Seal for the lid of a 220 litre hydraulic oil tank. The tank's rim is a flat steel frame, 1100 x 650 mm outside and 35 mm wide. The lid is 12 mm steel plate of the same outline and carries the motor and pump, so it trembles all day.

Twelve M8 screws hold it, in threads that run right through the 10 mm thick rim and open into the tank. From the middle of the tank they lie at x = 0, ±265 and ±530 with y = ±305, and at x = ±530 with y = 30. The oil's surface stays below the rim; the seal meets splashes and mist of mineral oil, and must keep dust and wash water out. Both faces are welded steel, not machined. The lid comes off only for repairs. 60 a year.

Welded, unmachined faces are never quite flat, so the seal must be soft and thick enough to follow them. I take 2 mm nitrile rubber, which stands mineral oil, and let the screws squeeze it to about 1.6 mm. A thin paper gasket would not fill the hollows between screws that are up to 335 mm apart.

It covers the whole 35 mm of the rim. That spreads the lid's weight, and it puts the screws inside the seal, with rubber on both sides of each hole, so neither oil nor water can creep between the faces by way of a hole. The gasket can't shut the threads themselves: they open into the tank, so wash water that gets under a screw's head can run down them, and oil mist can come up. The screws must therefore go in with an oil-resistant liquid thread sealant, of a grade that can be undone for repairs.

The frame is cut flat from sheet in one piece. Joined strips would waste less rubber, but every joint is a place to leak. The holes are 9 mm, so the gasket drops over M8 screws without being dragged, and the inner corners have a 10 mm radius against tearing.

CAD program (OpenSCAD, mm):

```openscad
// Tank gasket.

$fn = 96;

SIDES = [-1, 1];
CLEAR_M8 = 9;
GASKET_T = 2;
TANK_L = 1100;
TANK_W = 650;
RIM_W = 35;
TANK_BOLTS = concat(
    [for (j = SIDES, x = [-530, -265, 0, 265, 530]) [x, j * (TANK_W / 2 - 20)]],
    [for (i = SIDES) [i * (TANK_L / 2 - 20), 30]]
);

t = GASKET_T;
hole = CLEAR_M8;

module rounded_rectangle(w, d, r) {
    offset(r) square([w - 2 * r, d - 2 * r], center = true);
}

linear_extrude(t)
    difference() {
        square([TANK_L, TANK_W], center = true);
        rounded_rectangle(TANK_L - 2 * RIM_W, TANK_W - 2 * RIM_W, 10);
        for (p = TANK_BOLTS)
            translate(p) circle(d = hole);
    }
```
